A laser fibre leaves the moving head horizontally to the rear, and must pass under a cross beam and then rise behind it. It is an armoured cable 9 mm thick that may not bend tighter than 100 mm radius. Its plug, rigid over 30 mm and 9.3 mm across, has to be threaded through your guide.

Datum: the laser beam's axis, at the fibre's height. A holder on the head has a 12.8 mm bore, 57 mm to the left of it as seen from the front and from 100 to 130 mm behind it, with two M4 set screws from above. With the head at its highest, the beam's underside is 44 mm above the fibre, 166 to 291 mm back. A tray behind it reaches to 343 mm, 50 mm up. The cabinet's rear wall comes as near as 434 mm.

The free cable beyond pulls sideways with up to 10 N. A rubber bend-relief sleeve, glued over the guide's last 12 mm, leads it off the rim. One per machine, 40 a year.

A tube with one bend holds the cable at a known radius. I bend it at 100 mm, since a wider curve, kept as clear of the tray, would reach closer to the rear wall. A cable pulled tight inside would reach 99 mm, so it is left slack.

The tube is standard half-inch, 12.7 mm outside with a 0.7 mm wall, which fits the holder. Its bore is 11.3 mm. In the bend the rigid plug needs 9.3 + 30² / (8 x 100) = 10.4 mm, so it passes.

From 100 mm the tube runs straight for 180 mm, then turns upward. The rising end stands 380 mm back, about 30 mm behind the tray. A 20 mm straight end follows the bend and takes the sleeve.

Stainless 304 is stiff, and smooth enough to draw the cable through. At the holder's mouth, 10 N x 250 mm over a section modulus of 75 mm³ is 33 MPa, far below its yield.

CAD program (build123d, mm):

```python
"""Fibre guide. x = 0 is the axis of the holder's bore, 57 mm left of the laser beam's axis."""

from build123d import *

CUT = Mode.SUBTRACT
FIBRE_RADIUS = 100
FIBRE_TUBE = (12.7, 0.7)
FIBRE_TUBE_Y = (100, 380)
FIBRE_TUBE_RISE = 120

(d, wall), (start, end) = FIBRE_TUBE, FIBRE_TUBE_Y
with BuildPart() as pipe:
    with BuildLine():
        FilletPolyline((0, start, 0), (0, end, 0), (0, end, FIBRE_TUBE_RISE), radius=FIBRE_RADIUS)
    with BuildSketch(Plane.XZ.offset(-start)):
        Circle(d / 2)
        Circle(d / 2 - wall, mode=CUT)
    sweep()

result = pipe.part
```
